At the rear of a walking robot's left hip, one plate serves as the roll bearing and as the lever that passes the roll to the other hip. Take the roll axis as datum.

- Bearing: an M2 screw on the axis, with a 0.3 mm washer on each side. It carries up to 2 N of weight, and at servo stall about 5 N from the tie as well.
- Hip plate: an upright FR4 plate, copper-clad on its inner face, which is 6.9 mm outward. Its rear edge has an open slot, 5.3 mm high and 1.6 mm deep, level with the axis. The two must become one rigid corner.
- Tie: an M2 pivot 4.7 mm outward and 19 mm below. At servo stall it pulls with about 5 N.
- Motion: 20.5° outward, 19° inward.
- Obstacle: a rubber band runs upright 11.4 mm inward of the axis, from 7.5 below to 5.5 above.

Dry indoor use. We build one.

The load is small and lies in the plate's own plane, so 1.6 mm copper-clad FR4 is ample, and it solders to the hip plate without a bracket: its copper faces forward, into the corner. It is routed, with a 5 mm tenon that sets its height in the slot.

Both pivots are 2.1 mm holes for M2 screws. The plate reaches 8.3 mm inward. At 19° of inward roll its corner 9.3 mm below the axis swings to 10.9 mm, which leaves 0.5 mm to the band. Below that corner the inner edge slants at 41° from upright toward the tie pivot, because the board there would carry nothing.

The lower edge is 2.5 mm under the tie pivot, so 1.45 mm of board remains below the hole. From top to bottom the plate is 27.8 mm.

The model, in FreeCAD:

```python
"""Left rear cheek. Origin on the hip roll axis; X runs outward."""

import math
import FreeCAD as App
import Part
from FreeCAD import Vector

BOARD = 1.6
HOLE = 2.1  # pivots
ROUTER_R, TENON_L, TENON_LEAD = 0.5, 1.5, 0.3
WIDE_TENON = 5
HIP_X = 15.5
HIP_PLATE_X = 24
CHEEK_OUT = HIP_PLATE_X - BOARD - HIP_X
REAR_CHEEK_IN, REAR_CHEEK_TOP, REAR_CHEEK_KNEE, REAR_CHEEK_FOOT, REAR_CHEEK_SLANT = 8.3, 6.3, -9.3, -21.5, 41
TIE_OUT = 4.7
TIE_Z = -19


def tenon(width):
    """Along -Y from the edge of a plate."""
    w = width / 2
    return Part.makePolygon([
        Vector(-w, 0, 0),
        Vector(-w, TENON_LEAD - TENON_L, 0),
        Vector(TENON_LEAD - w, -TENON_L, 0),
        Vector(w - TENON_LEAD, -TENON_L, 0),
        Vector(w, TENON_LEAD - TENON_L, 0),
        Vector(w, 0, 0),
    ]).Edges


def reliefs(width):
    """The router runs into the shoulders beside a tenon, so that they seat; solder fills the nicks."""
    x = width / 2 + ROUTER_R
    return [Part.Arc(Vector(c - ROUTER_R, 0, 0), Vector(c, ROUTER_R, 0), Vector(c + ROUTER_R, 0, 0)).toShape()
            for c in (-x, x)]


slant = (REAR_CHEEK_KNEE - REAR_CHEEK_FOOT) * math.tan(math.radians(REAR_CHEEK_SLANT))
shoulder = WIDE_TENON / 2 + 2 * ROUTER_R
outline = Part.makePolygon([
    Vector(CHEEK_OUT, shoulder, 0),
    Vector(CHEEK_OUT, REAR_CHEEK_TOP, 0),
    Vector(0.8 - REAR_CHEEK_IN, REAR_CHEEK_TOP, 0),
    Vector(-REAR_CHEEK_IN, REAR_CHEEK_TOP - 0.8, 0),
    Vector(-REAR_CHEEK_IN, REAR_CHEEK_KNEE, 0),
    Vector(slant - REAR_CHEEK_IN, REAR_CHEEK_FOOT, 0),
    Vector(CHEEK_OUT, REAR_CHEEK_FOOT, 0),
    Vector(CHEEK_OUT, -shoulder, 0),
]).Edges
side = App.Placement(Vector(CHEEK_OUT, 0, 0), App.Rotation(Vector(0, 0, 1), 90)).toMatrix()
lower, upper = reliefs(WIDE_TENON)
outline += [e.transformed(side) for e in [lower] + tenon(WIDE_TENON) + [upper]]

cheek = Part.Face(Part.Wire(outline)).extrude(Vector(0, 0, BOARD))
for x, y in ((0, 0), (TIE_OUT, TIE_Z)):
    cheek = cheek.cut(Part.makeCylinder(HOLE / 2, BOARD + 2, Vector(x, y, -1)))

result = cheek
Part.show(result)
```
